- Job: carries a motor's front bearing and bolts the motor to its machine. Heights are from the stator's front face, outward; the centre is the shaft's axis.
- Machine: face at 9.5; pilot 38.1 across and 1.6 high; four M5 screws on a 47.14 square, with cap heads or nuts behind the flange (4.4 radius needed).
- Stator: 56.4 square, bore 32.1. The bearing must run true to the bore, as the air gap is 0.05.
- Rotor: ends 1.3 inside the bore.
- Bearing: 22 x 7, from 0.7 to 7.7; 115 N radial, 45 N outward. Only its outer ring may touch.
- Shaft: 8 mm, passing through.
- Insulator: fills a ring from radius 17.1 to an octagon of apothem 25.1, up to 4.4; three posts within radius 19.1 reach 7.0.
- Four M2.5 clamp screws at (±16, ±25.5), 800 N each, seated at 7.0. Head with washer is 4.6 across and 2.3 high, and must stay below the machine face.
- Quantity: 50,000 a year. All sizes in mm.

Two diameters must agree here: the pilot that the machine sees and the bearing that the rotor sees. The cap is die-cast in A380 with 0.4 mm of stock, and both are then turned. Spigot (32.08 mm, 0.8 high) and pocket (22.01 mm) come from one chucking. The spigot stops 0.5 mm short of the rotor.

The flange is 4.8 mm thick. Below it the body's corners are cut back to 18.8 mm from the axis with a 5.5 mm hollow, leaving 4.47 mm round each M5 screw. The holes are cored, then drilled to 5.2 mm; the core's draft leaves them 5.4 mm wide at the machine face, which still suits M5.

The room for the insulator is 6.4 deep. Within a radius of about 20 mm, mostly under the pilot, it goes to 7.4 for the posts. A recess 18 mm across keeps the bearing's inner ring free.

Screw heads sit in pockets 2.5 deep, open to the side. A groove at the pilot's root, 0.2 deep, lets the machine's plate seat flat.

The part in CadQuery (millimetres):

```python
"""Front cap."""

import math
import cadquery as cq

FRAME = 56.4
CORNER_AT = 18.8  # from the axis to the walls of the corner reliefs
CORNER_HOLLOW_R = 5.5  # clears an M5 cap head or nut behind the flange
CORNER_LOBE_R = 2
REAR_CAP_H = 10
STACK_H = 22
FRONT_CAP_H = 9.5
FLANGE_T = 4.8
FLANGE_CORNER_R = 4
MOUNT_PITCH = 47.14
MOUNT_HOLE_D, MOUNT_CORE_D = 5.2, 4.9  # for M5; cored, then drilled true to the pilot
PILOT_D = 38.1
PILOT_H = 1.6
PILOT_CHAMFER = 0.4
PILOT_GROOVE_W, PILOT_GROOVE_DEPTH = 1, 0.2  # as wide as the smallest end mill
SHAFT_HOLE_D = 12
TIE_X, TIE_Y = 32, 51
TIE_HOLE_D, TIE_CORE_D = 2.9, 3.3  # the front cap's cored hole widens toward the stack
HEAD_POCKET_W = 6.8
HEAD_POCKET_DEPTH = 2.5
HEAD_POCKET_LIP_R = 1.6
STOCK = 0.4  # on faces that are turned
DRAFT_OUT, DRAFT_IN = 1.5, 3
EDGE_R = 1
FLOOR_R = 0.8
NOSE_R = 0.4  # left by the lathe tool in inside corners
LEAD_IN = 0.3
ROOM_APOTHEM = 25.7  # octagonal room for the coil ends
ROOM_CORNER_R = 3
FRONT_ROOM_DEPTH = 6.4
POST_ROOM_D, POST_ROOM_DEPTH = 41.2, 7.4  # deeper under the pilot, for the front liner's posts
SPIGOT_H = 0.8  # enters the stator's bore
SPIGOT_RUN_OUT = 0.5
INNER_RING_ROOM_D, INNER_RING_ROOM_H = 18, 1.2
SHEET_T = 0.5
ROTOR_D = 32
AIR_GAP = 0.05
POLES = 8
CORE_SHEETS = 17
MAGNET_T = 2
BEARING_D, BEARING_W = 22, 7
POCKET_D = BEARING_D + 0.01  # H7
SPACER_L = 2
ROTOR_END_GAP = 0.9  # from the rotor's rear end to the spigot of the motor's rear cap
POLE_PITCH = 360 / POLES
HALF_POLE = math.radians(POLE_PITCH / 2)
BORE_D = ROTOR_D + 2 * AIR_GAP
SPIGOT_D = BORE_D - 0.02
CORE_L = CORE_SHEETS * SHEET_T
ROTOR_L = 2 * CORE_L + MAGNET_T
STACK_TOP = REAR_CAP_H + STACK_H
ROTOR_Z = REAR_CAP_H + SPIGOT_H + ROTOR_END_GAP
FRONT_BEARING_Z = ROTOR_Z + ROTOR_L + SPACER_L
FRONT_SEAT_DEPTH = FRONT_BEARING_Z + BEARING_W - STACK_TOP
SKIRT_H = FRONT_CAP_H - FLANGE_T
TIE_SPOTS = [(x * TIE_X / 2, y * TIE_Y / 2) for x, y in ((1, 1), (-1, 1), (-1, -1), (1, -1))]


def polar(r, angle):
    return r * math.cos(math.radians(angle)), r * math.sin(math.radians(angle))


def turned(point, angle):
    return polar(math.hypot(*point), math.degrees(math.atan2(point[1], point[0])) + angle)


def rise(run, angle):
    return run * math.tan(math.radians(angle))


def upside_down(part):
    return part.rotate((0, 0, 0), (1, 0, 0), 180)


POLE_ANGLES = [POLE_PITCH * k for k in range(POLES)]


def rounded_outline(corners):
    points = [c[:2] for c in corners]
    outline = cq.Sketch().polygon(points + points[:1])
    for x, y, r in corners:
        if r:
            outline = outline.reset().vertices(cq.selectors.NearestToPointSelector((x, y, 0))).fillet(r)
    return outline.reset()


def body_corners():
    """The square with its four corner reliefs."""
    quarter = [((FRAME / 2, CORNER_AT), CORNER_LOBE_R), ((CORNER_AT, CORNER_AT), CORNER_HOLLOW_R), ((CORNER_AT, FRAME / 2), CORNER_LOBE_R)]
    return [(*turned(p, 90 * k), r) for k in range(4) for p, r in quarter]


def octagon_corners(apothem, r):
    return [(*polar(apothem / math.cos(HALF_POLE), a + POLE_PITCH / 2), r) for a in POLE_ANGLES]


def bearing_boss(depth):
    """Raw boss, from the floor of a cap's room at z = 0 to the spigot's end, with stock to face that end."""
    height = depth + SPIGOT_H
    tip_r = SPIGOT_D / 2 + STOCK
    return cq.Workplane(obj=cq.Solid.makeCone(tip_r + rise(height, DRAFT_IN), tip_r - rise(STOCK, DRAFT_IN), height + STOCK))


def coil_room(outline, depth):
    """The ring-shaped room round the boss. The stack's face is z = 0, and the room lies below it."""
    return (
        cq.Workplane(origin=(0, 0, STOCK))
        .placeSketch(outline)
        .extrude(-(depth + STOCK), taper=DRAFT_IN)
        .cut(bearing_boss(depth).translate((0, 0, -depth)))
        .faces("<Z").edges().fillet(FLOOR_R)
    )


def cored_pocket(depth):
    """Raw bearing pocket, below the stack's face at z = 0."""
    mouth_r = POCKET_D / 2 - STOCK + 0.1
    height = depth + SPIGOT_H
    cone = cq.Solid.makeCone(mouth_r - rise(height, DRAFT_IN), mouth_r, height)
    return cq.Workplane(obj=cone).translate((0, 0, STOCK - depth)).faces("<Z").edges().fillet(FLOOR_R)


def seat_cuts(depth):
    """What is turned off a cap's inner side in one chucking: stack face at z = 0, spigot, and bearing pocket."""
    spigot, pocket, clear = SPIGOT_D / 2, POCKET_D / 2, SPIGOT_H + 2
    section = [(0, -depth, 0), (pocket, -depth, NOSE_R / 2), (pocket, SPIGOT_H - LEAD_IN, 0), (pocket + LEAD_IN, SPIGOT_H, 0),
               (spigot - LEAD_IN, SPIGOT_H, 0), (spigot, SPIGOT_H - LEAD_IN, 0), (spigot, -SPIGOT_RUN_OUT, NOSE_R),
               (spigot + 2, -SPIGOT_RUN_OUT, 0), (spigot + 2, 0, 0), (FRAME, 0, 0), (FRAME, clear, 0), (0, clear, 0)]
    return cq.Workplane("XZ").placeSketch(rounded_outline(section)).revolve(360, (0, 0, 0), (0, 1, 0))


def head_pocket():
    """Pocket for a tie screw's head, open toward +x, about the screw's axis."""
    half = HEAD_POCKET_W / 2 + rise(STOCK, DRAFT_IN)
    mouth = (FRAME - TIE_Y) / 2 + 0.3
    lip = HEAD_POCKET_LIP_R
    return (
        cq.Workplane(origin=(0, 0, FRONT_CAP_H + STOCK))
        .moveTo(0, half)
        .threePointArc((-half, 0), (0, -half))
        .lineTo(mouth - lip, -half)
        .tangentArcPoint((mouth, -half - lip), relative=False)
        .lineTo(mouth, -2 * half)
        .lineTo(mouth + 2, -2 * half)
        .lineTo(mouth + 2, 2 * half)
        .lineTo(mouth, 2 * half)
        .lineTo(mouth, half + lip)
        .tangentArcPoint((mouth - lip, half), relative=False)
        .close()
        .extrude(-(HEAD_POCKET_DEPTH + STOCK), taper=DRAFT_IN)
    )


def front_cap_outside():
    """What the fixed die half forms: flange, pilot, head pockets and mounting holes."""
    top = FRONT_CAP_H + STOCK
    flange = cq.Sketch().rect(FRAME, FRAME).vertices().fillet(FLANGE_CORNER_R).reset()
    cap = (
        cq.Workplane(origin=(0, 0, SKIRT_H))
        .placeSketch(flange)
        .extrude(top - SKIRT_H, taper=DRAFT_OUT)
        .faces(">Z").edges().fillet(EDGE_R)
    )
    cap = cap.union(
        cq.Workplane(origin=(0, 0, top)).circle(PILOT_D / 2 + STOCK).extrude(PILOT_H - STOCK, taper=DRAFT_IN)
    )
    pocket = head_pocket()
    for x, y in TIE_SPOTS:
        cap = cap.cut(pocket.rotate((0, 0, 0), (0, 0, 1), math.copysign(90, y)).translate((x, y, 0)))
    return cap.cut(
        cq.Workplane(origin=(0, 0, SKIRT_H))
        .rarray(MOUNT_PITCH, MOUNT_PITCH, 2, 2)
        .circle(MOUNT_CORE_D / 2)
        .extrude(top - SKIRT_H, taper=-DRAFT_IN)
    )


def front_cap_casting():
    """The stack's face is z = 0, and the dies part under the flange."""
    seat_z = FRONT_CAP_H - HEAD_POCKET_DEPTH
    post_room = cq.Sketch().circle(POST_ROOM_D / 2)
    skirt = (
        cq.Workplane(origin=(0, 0, SKIRT_H))
        .placeSketch(rounded_outline(body_corners()))
        .extrude(-(SKIRT_H + STOCK), taper=DRAFT_OUT)
    )
    cap = (
        front_cap_outside()
        .union(skirt)
        .union(upside_down(bearing_boss(FRONT_ROOM_DEPTH)).translate((0, 0, FRONT_ROOM_DEPTH)))
        .cut(upside_down(coil_room(rounded_outline(octagon_corners(ROOM_APOTHEM, ROOM_CORNER_R)), FRONT_ROOM_DEPTH)))
        .cut(upside_down(coil_room(post_room, POST_ROOM_DEPTH)))
        .cut(upside_down(cored_pocket(FRONT_SEAT_DEPTH)))
    )
    for d, height in ((INNER_RING_ROOM_D, INNER_RING_ROOM_H), (SHAFT_HOLE_D + 0.4, FRONT_CAP_H + PILOT_H - FRONT_SEAT_DEPTH)):
        cap = cap.cut(
            cq.Workplane(origin=(0, 0, FRONT_SEAT_DEPTH - STOCK)).circle(d / 2).extrude(height + STOCK, taper=DRAFT_IN)
        )
    for x, y in TIE_SPOTS:
        core = cq.Solid.makeCone(TIE_CORE_D / 2, TIE_HOLE_D / 2, seat_z + STOCK, cq.Vector(x, y, -STOCK))
        cap = cap.cut(cq.Workplane(obj=core))
    return cap


pilot, top = PILOT_D / 2, FRONT_CAP_H + PILOT_H
cap = front_cap_casting().cut(upside_down(seat_cuts(FRONT_SEAT_DEPTH)))

# Mounting face and pilot, turned bright
cap = cap.cut(
    cq.Workplane("XZ")
    .polyline([(pilot, FRONT_CAP_H), (FRAME, FRONT_CAP_H), (FRAME, top + 1),
               (pilot - PILOT_CHAMFER - 1, top + 1), (pilot, top - PILOT_CHAMFER)])
    .close()
    .revolve(360, (0, 0, 0), (0, 1, 0))
)

# Groove at the pilot's root, so that the face seats flat
cap = cap.cut(
    cq.Workplane(origin=(0, 0, FRONT_CAP_H))
    .circle(pilot + PILOT_GROOVE_W)
    .circle(pilot)
    .extrude(-PILOT_GROOVE_DEPTH)
)

cap = (
    cap.copyWorkplane(cq.Workplane(origin=(0, 0, FRONT_CAP_H)))
    .rarray(MOUNT_PITCH, MOUNT_PITCH, 2, 2)
    .hole(MOUNT_HOLE_D)
)

result = cap
```
